This is the hub on which a welding robot's hand swings 130° each way between cheeks 90 mm apart, passing 43 N m and holding grease round a bevel pair at its centre. From the crossing of swing axis X and tool axis Z, it seats a 65 mm bearing ring at X 28 to 35 with a 72 × 7 seal outside, a gear cup at X 25 (centred by its clamp ring's 11 mm spigot, six M5 on 19 mm, two 3 mm pins on 22 mm), a 47 mm ring at X −31 to −38 with a 47 × 4 seal outside, a 38 mm shaft sleeve with a 56 mm flange at Z 48 (four M4 on 48 mm), and the 88 mm hand at Z 58 (68 mm spigot, twelve M3 on 81 mm). A zeroing pin needs a notch at X 43, Z 55; spatter reaches the outside, a fixed wall stands 92 mm behind the centre, and 400 are made yearly.

Two hollow bores cross inside a short body. At 400 a year a sand casting in A356 with two cores gives that shape, and machining from three sides gives the seats.

The barrel is 76 mm across and 88 mm long, which leaves 1 mm to each cheek. Round the 72 mm seal it grows to an 86 mm collar, so 7 mm of wall remains, and 4.5 mm at the flutes in its rim. Each side's bearing and seal seats are bored from their own end. The gear cup stands on a floor at X 25, where its screws find 8 mm of depth and its pins 4.5 mm; an 11 mm bore through the middle takes the clamp ring's spigot. A 4.5 mm hole through that floor lets grease pass from the bevels to the gear.

The front rim is milled to 88 mm in the same set-up as the twelve M3 threads, because only 2 mm remains beside each. Two M10 × 1 ports on opposite sides let old grease leave as new is pumped in.

The model, in FreeCAD:

```python
"""Swing housing."""

import math
import FreeCAD as App
import Part
from FreeCAD import Vector

DRAFT = 1.5
LEAD_IN = 0.5
PITCH = {3: 0.5, 4: 0.7, 5: 0.8, 6: 1, 8: 1.25, 10: 1.5, 12: 1.75, 16: 2}
TAP_DRILL = {3: 2.5, 4: 3.3, 5: 4.2, 6: 5, 8: 6.8, 10: 8.5, 12: 10.2}
PIN_D = 3
GAUGE_REACH = 14
GAUGE_TIP = 12
NOTCH_D = 4
GAUGE_HALF = 11
FLUTE_D = 12
FLUTE_L = 5
CHEEK_X = (45, 62)
NEAR_R = 46
SLEEVE_D, SLEEVE_SEAT, SLEEVE_PCD, SLEEVE_ROOM = 38, 48, 48, 58  # bearing sleeves, measured from a bevel pair's apex
CUP_L = 21.4
CUP_PCD = 19
CUP_PIN_PCD = 22
SPLINE5_X = 46.4
SWING_R = 38
SWING_HALF = 44
SWING_FRONT = 58
HAND_D = 88
HAND_PCD = 81
COLLAR_D, COLLAR_L, RIM_Z = 86, 12, 44  # fluted collar of the swing housing, and where its machined rim begins
NEAR_SEAL, FAR_SEAL, FAR_BEARING_X = (60, 72, 7), (40, 47, 4), 31  # shaft, bore and width of the lip seals of A5, and where the far bearing stands
X, Y, Z = Vector(1, 0, 0), Vector(0, 1, 0), Vector(0, 0, 1)
SLOPE = math.tan(math.radians(DRAFT))


def seat(at, out, across=None):
    """A place whose z points along out."""
    across = across or (Y if abs(out.x) > 0.9 else X)
    return App.Placement(Vector(*at), App.Rotation(across, out.cross(across), out, "ZXY"))


def shift(x, y, z):
    return App.Placement(Vector(x, y, z), App.Rotation())


def lift(z):
    return shift(0, 0, z)


def ring(place, pcd, count, start=0):
    """The seats of a screw circle."""
    return [place * App.Placement(Vector(0, 0, 0), App.Rotation(Z, start + 360 * k / count)) * shift(pcd / 2, 0, 0)
            for k in range(count)]


def placed(shape, place):
    return shape.transformed(place.toMatrix())


def turned(profile):
    """The body of revolution of an anticlockwise (diameter, z) outline."""
    points = [Vector(d / 2, 0, z) for d, z in profile]
    face = Part.Face(Part.makePolygon(points + points[:1]))
    return face.revolve(Vector(0, 0, 0), Z, 360)


def tube(bore, outside, z0, z1):
    return turned([(bore, z0), (outside, z0), (outside, z1), (bore, z1)])


def roof(place, z0, z1, reach=200):
    """What lies between z0 and z1 of a place, both ends drafted for a pull along its x."""
    fall = reach * SLOPE
    outline = [(-reach, z0 + fall), (0, z0), (reach, z0 + fall), (reach, z1 - fall), (0, z1), (-reach, z1 - fall)]
    points = [Vector(x, -reach, z) for x, z in outline]
    face = Part.Face(Part.makePolygon(points + points[:1]))
    return placed(face.extrude(Vector(0, 2 * reach, 0)), place)


def boss(place, d, z0, z1):
    """A round boss that lies in the parting; the pull is along the place's x."""
    return placed(tube(0, d, z0 - 1, z1 + 1), place).common(roof(place, z0, z1, d / 2 + 1))


def cut(body, tool, *seats):
    """Takes the tool out of the body, at each seat."""
    return body.cut([placed(tool, at) for at in seats])


def drilled(body, seats, d, depth):
    return cut(body, tube(0, d, -depth, 1), *seats)


def tapped(body, seats, m, depth):
    """Blind threads, drilled three pitches deeper."""
    core, floor = TAP_DRILL[m], -depth - 3 * PITCH[m]
    tool = turned([(0, floor - 0.3 * core), (core, floor), (core, -depth), (m, -depth), (m, 1), (0, 1)])
    return cut(body, tool, *seats)


def bored(body, place, *steps):
    """A stepped bore of (diameter, depth) under a place, with a lead-in at each step."""
    outline, top = [(0, 0)], 0
    for d, depth in steps:
        outline += [(d + 2 * LEAD_IN, -top), (d, -top - LEAD_IN), (d, -depth)]
        top = depth
    return cut(body, turned([(0, -top), *outline[::-1]]), place)


def faced(body, place, d, stock=12):
    """Machines a round face at a place."""
    return cut(body, tube(0, d, 0, stock), place)


def oil_port(body, place, depth, thread=12):
    """M10 x 1 for a DIN 906 plug, and the way to the oil room."""
    tool = turned([(0, -depth - 0.3 * 9), (9, -depth), (9, -thread), (10, -thread), (10, 5), (0, 5)])
    return cut(body, tool, place)


def notch(body, gauge):
    """The centre-drilled notch for the pin of the cartridge on that seat."""
    tool = turned([(0, -NOTCH_D / 2), (1, -NOTCH_D / 2), (1, 0.5 - NOTCH_D / 2), (NOTCH_D + 2, 1), (0, 1)])
    return cut(body, tool, gauge * lift(-GAUGE_REACH))


NEAR = seat((0, 0, 0), X)
FAR = seat((0, 0, 0), X * -1)
SWING_PORTS = [(seat((0, side * (SWING_R - 1), 0), Y * side), 22) for side in (1, -1)]
NOTCH_5 = seat((CHEEK_X[0] + GAUGE_TIP, 0, NEAR_R - 2 + GAUGE_HALF), X)


def cup_dowels(place):
    """Two spring pins, which give to the scatter of the holes, share a flexspline's torque with its six screws."""
    return ring(place, CUP_PIN_PCD, 2, 90)


COLLAR_FLUTES, NOTCH_SPOT = ring(NEAR * lift(SWING_HALF - FLUTE_L), COLLAR_D + 7, 16, 146.25)[:12], 10


def swing_casting():
    """Outer body with its stock, and the cores of its three bores. A6 lies along z, A5 along x."""
    along_a6 = seat((0, 0, 0), Z, Y)
    outer = boss(NEAR, 2 * SWING_R, -SWING_HALF - 3, SWING_HALF)
    outer = outer.fuse(boss(NEAR, COLLAR_D, SWING_HALF - COLLAR_L, SWING_HALF + 3)).removeSplitter()
    hand = turned([(0, 0), (68, 0), (72, RIM_Z - 7), (HAND_D + 4, RIM_Z + 3), (HAND_D + 5, SWING_FRONT + 5), (0, SWING_FRONT + 5)])
    outer = outer.fuse(hand.common(roof(along_a6, -10, SWING_FRONT + 3))).removeSplitter()
    room = boss(NEAR, 28, -SWING_HALF - 28, 13)
    room = room.fuse(boss(along_a6, 26, 0, SWING_FRONT + 28)).removeSplitter()
    return outer, room, boss(NEAR, 56, 31, SWING_HALF + 35)


outer, room, cup = swing_casting()
swing = outer.cut([room, cup])
for side in (NEAR, FAR):
    swing = faced(swing, side * lift(SWING_HALF), COLLAR_D + 1)
swing = swing.cut(tube(HAND_D, HAND_D + 20, RIM_Z, SWING_FRONT + 6))
for at in COLLAR_FLUTES:
    swing = faced(swing, at, FLUTE_D)
swing = bored(swing, NEAR * lift(SWING_HALF), (NEAR_SEAL[1], NEAR_SEAL[2] + 1), (65, SWING_HALF - 28), (60, SWING_HALF - SPLINE5_X + CUP_L), (11, 30))
floor = NEAR * lift(SPLINE5_X - CUP_L)
swing = drilled(swing, ring(floor, CUP_PCD, 6), 5, 10)
swing = drilled(swing, cup_dowels(floor), PIN_D, 4.5)
swing = drilled(swing, [floor * shift(0, 20, 0)], 4.5, 10)  # grease way from the mitre gears to the A5 reducer
swing = bored(swing, FAR * lift(SWING_HALF), (FAR_SEAL[1], SWING_HALF - FAR_BEARING_X), (43, SWING_HALF - 27), (34, SWING_HALF + 17))
swing = faced(swing, lift(SWING_FRONT), 100)
swing = bored(swing, lift(SWING_FRONT), (68, 3), (SLEEVE_ROOM, SWING_FRONT - SLEEVE_SEAT), (SLEEVE_D, SWING_FRONT - 27), (33, SWING_FRONT))
swing = tapped(swing, ring(lift(SLEEVE_SEAT), SLEEVE_PCD, 4, 45), 4, 9)
swing = tapped(swing, ring(lift(SWING_FRONT), HAND_PCD, 12, 15), 3, 7)
for at, depth in SWING_PORTS:
    swing = oil_port(swing, at, depth)
swing = faced(swing, NOTCH_5 * lift(-GAUGE_REACH), NOTCH_SPOT)
swing = notch(swing, NOTCH_5)

result = swing.removeSplitter()
Part.show(result)
```
